Air for a side channel blower comes through a silencer lying beside the motor. This pipe carries it from the silencer to the blower's port and also holds the silencer up. The datum is the centre of the port face.

- Port: Ø55 bore, face Ø63 with two ears. Two M8 studs, 83 mm apart, stand out 20 mm and take 13 mm nuts.
- Silencer: its face is parallel, 162.4 mm behind the port and 97.5 mm aside, along the line of the studs. The pipe closes its end, 104 x 88 mm, and stops a loose tube inside, 58.4 mm in bore.
- Two M8 screws, 83 mm apart on the same line, come through the silencer and reach 12.6 mm past the pipe's face.
- A 0.7 mm gasket lies at each end.
- The motor's fins come within 34 mm of the plane through both axes.
- Flow 300 m³/h; vacuum 430 mbar; silencer about 1.1 kg.
- 3,000 a year, for dusty workshops.

The two faces are parallel but 97.5 mm out of line, so the pipe is a swan neck. A steel core couldn't be drawn out of that curved bore. I therefore cast it in A356 in a permanent mould, with a sand core that is broken out afterwards.

The bore is Ø55 throughout, matching the port; 300 m³/h passes at 35 m/s. Two bends of 64 mm centre-line radius turn the air gently. Each end first runs straight for 18 mm; at the port this clears the nuts, which reach 16.8 mm from the face.

The outside is Ø64, which stays 2 mm clear of the motor's fins. The wall is 4.5 mm for the sake of casting: the silencer's weight bends the pipe with less than 1 MPa.

Both flanges are 10 mm thick and faced. The port end has Ø9 holes for the studs. At the silencer end, bosses 25 mm deep hold 17 mm of M8 thread, and the face overlaps the loose tube's edge.

The part in build123d (millimetres):

```python
"""Inlet pipe.

The origin is the centre of the pipe's own face at the port, which the gasket holds 0.7 mm behind the port face.
z runs back toward the silencer's end, and x along the line of the studs, toward the silencer's axis.
"""

from math import atan2, cos, degrees, hypot, radians, sin, tan
from build123d import *

DRAFT = 2
CLEAR = {4: 5, 5: 5.5, 6: 6.6, 8: 9, 10: 11}
PITCH = {4: 0.7, 5: 0.8, 6: 1, 8: 1.25, 10: 1.5}
TAP_DRILL = {4: 3.3, 5: 4.2, 6: 5, 8: 6.8, 10: 8.5}
THREAD = {4: 10, 5: 10, 6: 14, 8: 17, 10: 16}  # depth of blind threads
SHAFT_HEIGHT = 197
CHANNEL_IN = 124
CHANNEL_OUT = 174
CHANNEL_R = (CHANNEL_IN + CHANNEL_OUT) / 2
PORT_SPREAD = 25
STRIPPER_1 = 180
INLET_ANGLE = STRIPPER_1 - PORT_SPREAD
PORT_D = 55
PORT_SCREWS = 83
PAD_D = 67
EAR_D = 18
SILENCER = [(52, 0, 5), (41, 33, 5), (0, 46, 40), (-41, 33, 5), (-52, 0, 5), (-41, -33, 5), (0, -46, 40), (41, -33, 5)]
INLET_Y, INLET_Z, PIPE_L, PIPE_D, PIPE_FLANGE, PIPE_STRAIGHT = -156, 91, 161, 64, 10, 18
PAD_Y, PAD_Z = -CHANNEL_R * sin(radians(INLET_ANGLE)), SHAFT_HEIGHT + CHANNEL_R * cos(radians(INLET_ANGLE))
PIPE_OFFSET = hypot(INLET_Y - PAD_Y, INLET_Z - PAD_Z)
ON = (Align.CENTER, Align.CENTER, Align.MIN)
CUT = Mode.SUBTRACT


def lean(height, angle=DRAFT):
    return abs(height) * tan(radians(angle))


def outline(points):
    with BuildSketch() as sketch:
        corners = [p[:2] for p in points]
        area = sum(a[0] * b[1] - a[1] * b[0] for a, b in zip(corners, corners[1:] + corners[:1]))
        Polygon(*(corners if area > 0 else corners[::-1]), align=None)
        for u, v, radius in (p for p in points if len(p) == 3):
            fillet(sketch.vertices().sort_by_distance((u, v, 0))[0], radius)
    return sketch.sketch


def revolved(points):
    with BuildPart() as body:
        with BuildSketch(Plane.XZ):
            add(outline(points))
        revolve(axis=Axis.Z)
    return body.part


def ring_section(r0, r1, z0, z1, flare=0):
    return [(r0, z0), (r1, z0), (r1 + flare, z1), (r0, z1)]


def ring(*sizes):
    return revolved(ring_section(*sizes))


def prism(sketch, plane, height, angle=DRAFT):
    with BuildPart() as body:
        with BuildSketch(plane):
            add(sketch)
        extrude(amount=height)
        if angle:
            draft(body.faces().filter_by(plane, reverse=True), plane, angle)
    return body.part


def tapped(d, places, way, depth=None):
    """Blind threads that start at the places and run along way."""
    depth, r = depth or THREAD[d], TAP_DRILL[d] / 2
    drilled = depth + 2 * PITCH[d]
    hole = revolved([(0, -1), (d / 2, -1), (d / 2, depth), (r, depth), (r, drilled), (0, drilled + lean(r, 20))])
    return [hole.moved(Plane(p, z_dir=way).location) for p in places]


def pad_outline(grow=0, holes=False):
    """The two-screw port face."""
    with BuildSketch() as face:
        Circle(PAD_D / 2 + grow)
        SlotCenterToCenter(PORT_SCREWS, EAR_D + 2 * grow)
        fillet([v for v in face.vertices() if abs(v.X) < PAD_D / 2 + grow], 8)
        if holes:
            add(port_holes(), mode=CUT)
    return face.sketch


def port_holes():
    with BuildSketch() as holes:
        Circle(PORT_D / 2)
        with GridLocations(PORT_SCREWS, 0, 2, 1):
            Circle(CLEAR[8] / 2)
    return holes.sketch


def port_screws(plane):
    return [tuple(plane.from_local_coords((side * PORT_SCREWS / 2, 0, 0))) for side in (-1, 1)]


def pipe_run(d, offset_, length, past=0):
    """A round bar along a pipe, straight or in two bends, and that far past its faces."""
    if not offset_:
        return ring(0, d / 2, -past, length + past)
    run = length - 2 * PIPE_STRAIGHT
    radius, angle = (run ** 2 + offset_ ** 2) / (4 * offset_), 2 * degrees(atan2(offset_, run))
    with BuildPart() as half:
        with BuildSketch(Plane.XY.offset(PIPE_STRAIGHT)):
            Circle(d / 2)
        revolve(axis=Axis((radius, 0, PIPE_STRAIGHT), (0, 1, 0)), revolution_arc=angle)
        add(ring(0, d / 2, -past, PIPE_STRAIGHT))
    return half.part + half.part.rotate(Axis((offset_ / 2, 0, length / 2), (0, 1, 0)), 180)


def pipe_flange(sketch):
    """A flange on z = 0 with stock to face, drafted from the parting at y = 0."""
    edge = PIPE_FLANGE - 1
    with BuildPart() as flange:
        add(prism(sketch, Plane.XY.offset(-3), PIPE_FLANGE + 6, 0))
        with BuildSketch(Plane.YZ):
            Polygon((0, -1.8), (50, -0.8), (50, edge), (0, PIPE_FLANGE), (-50, edge), (-50, -0.8), align=None)
        extrude(amount=60, both=True, mode=Mode.INTERSECT)
    return flange.part


def pipe_pattern(offset_, length):
    with BuildPart() as body:
        add([pipe_run(PIPE_D, offset_, length), pipe_flange(pad_outline())])
        with Locations(Pos(offset_, 0, length) * Rot(0, 180, 0)):
            add(pipe_flange(outline(SILENCER)))
            with GridLocations(PORT_SCREWS - 5, 0, 2, 1):
                add(revolved([(0, 2), (9.5, 2), (9.5, 25, 7), (0, 25)]))
    return body.part


offset_ = PIPE_OFFSET
length = PIPE_L

with BuildPart() as body:
    add(pipe_pattern(offset_, length))
    add(pipe_run(PORT_D, offset_, length, 5), mode=CUT)
    Box(400, 200, length, align=ON, mode=Mode.INTERSECT)
    with GridLocations(PORT_SCREWS, 0, 2, 1):
        Cylinder(CLEAR[8] / 2, PIPE_FLANGE, align=ON, mode=CUT)
    add(tapped(8, port_screws(Plane((offset_, 0, length))), (0, 0, -1)), mode=CUT)

result = body.part
```
